The hollow vertical arm of a take-out robot is open at its upper end, and tubes and cables run inside it from 220 mm further down. Design a closure that keeps dirt out, covers the sawn edge and can't shake loose at 6.4 m/s², day and night above a mould. The arm is an aluminium extrusion, 40 by 58 mm outside with 4.5 mm corner radii. Inside, the clear rectangle is 34 by 42.5 mm; it begins 3 mm from each side and 4 mm from the front. Behind it, between two solid corner beads, the hollow goes on as a channel 16 mm wide. The inside varies by a few tenths. It is needed 300 times a year.

A mould for 300 small caps a year would take long to pay back, so I mill the cap from a block of 6061-T6 and anodise it dark grey. It is a plate with a plug under it.

The plate is 3 mm thick and has the arm's own outline, 40 by 58 mm with 4.5 mm corners. It covers the sawn edge and also the channel behind, which the plug needn't follow. The plug is a plain rectangle, 33.6 by 42.1 mm, with 0.2 mm of play all round for the extrusion's tolerance. It reaches 12 mm down, well short of the tubes.

Friction alone wouldn't hold it for years, and a loose cap would fall into the mould. One countersunk M4 screw through the arm's side wall goes into a thread halfway down the plug. Its head lies flush, and the top stays plain. It goes in with medium thread-locker, since so short a screw can work loose under years of shaking, and would fall into the mould too.

The part in FreeCAD (millimetres):

```python
"""Arm cap, drawn where it sits on the robot: the arm's sawn upper end is z = 1372, its front is y = -300, and x = 0 is midway between its sides."""

import math
import FreeCAD as App
import Part
from FreeCAD import Vector

X = Vector(1, 0, 0)
PITCH = {3: 0.5, 4: 0.7, 5: 0.8, 6: 1.0, 8: 1.25, 10: 1.5}
GUIDE = {  # ball guides HGH20CA and HGH15CA
    20: dict(block=(77.5, 44, 30)),
    15: dict(block=(61.4, 34, 28))}
RAM_Y = (-128, 879)
HEAD_Y = (-148, RAM_Y[0])
STAGE_Y = (-214, HEAD_Y[0] - GUIDE[20]["block"][2])
ARM_X, ARM_Y, ARM_Z = (-20, 20), (-300, STAGE_Y[0] - GUIDE[15]["block"][2]), (395, 1372)
ARM_SIDE, ARM_FACE, ARM_BEAD = 3, 4, (12, 11.5)  # side walls, front wall, and the solid beads in the rear corners
ARM_ROOM = (ARM_X[0] + ARM_SIDE, ARM_X[1] - ARM_SIDE), (ARM_Y[0] + ARM_FACE, ARM_Y[1] - ARM_BEAD[1])
BORE_Y = -273
ARM_CAP = (3, 12)


def grown(span, by):
    return span[0] - by, span[1] + by


def prism(u, v, z, length, r):
    """A box over two spans, upwards from z, with its upright edges rounded."""
    box = Part.makeBox(u[1] - u[0], v[1] - v[0], length, Vector(u[0], v[0], z))
    upright = [e for e in box.Edges if e.BoundBox.ZLength > length / 2]
    return box.makeFillet(r, upright)


def threads(body, point, way, d, depth):
    """A blind tapped hole along way; its core is drilled three pitches deeper."""
    body = body.cut(Part.makeCylinder(d / 2, depth, point, way))
    return body.cut(Part.makeCylinder((d - PITCH[d]) / 2, depth + 3 * PITCH[d], point, way))


def arm_spigot():
    """0.2 clear all round, for the extrusion's tolerance."""
    u, v = (grown(span, -0.2) for span in ARM_ROOM)
    return prism(u, v, ARM_Z[1] - ARM_CAP[1], ARM_CAP[1], 3)


# Countersunk screw M4x10
SCREW_D, SCREW_LENGTH = 4, 10
ARM_CAP_SCREW = Vector(ARM_X[0], BORE_Y, ARM_Z[1] - ARM_CAP[1] / 2)

cap = prism(ARM_X, ARM_Y, ARM_Z[1], ARM_CAP[0], 4.5)
cap = cap.fuse(arm_spigot()).removeSplitter()
cap = threads(cap, ARM_CAP_SCREW, X, SCREW_D, SCREW_LENGTH + math.ceil(2 * PITCH[SCREW_D]))

result = cap
Part.show(result)
```
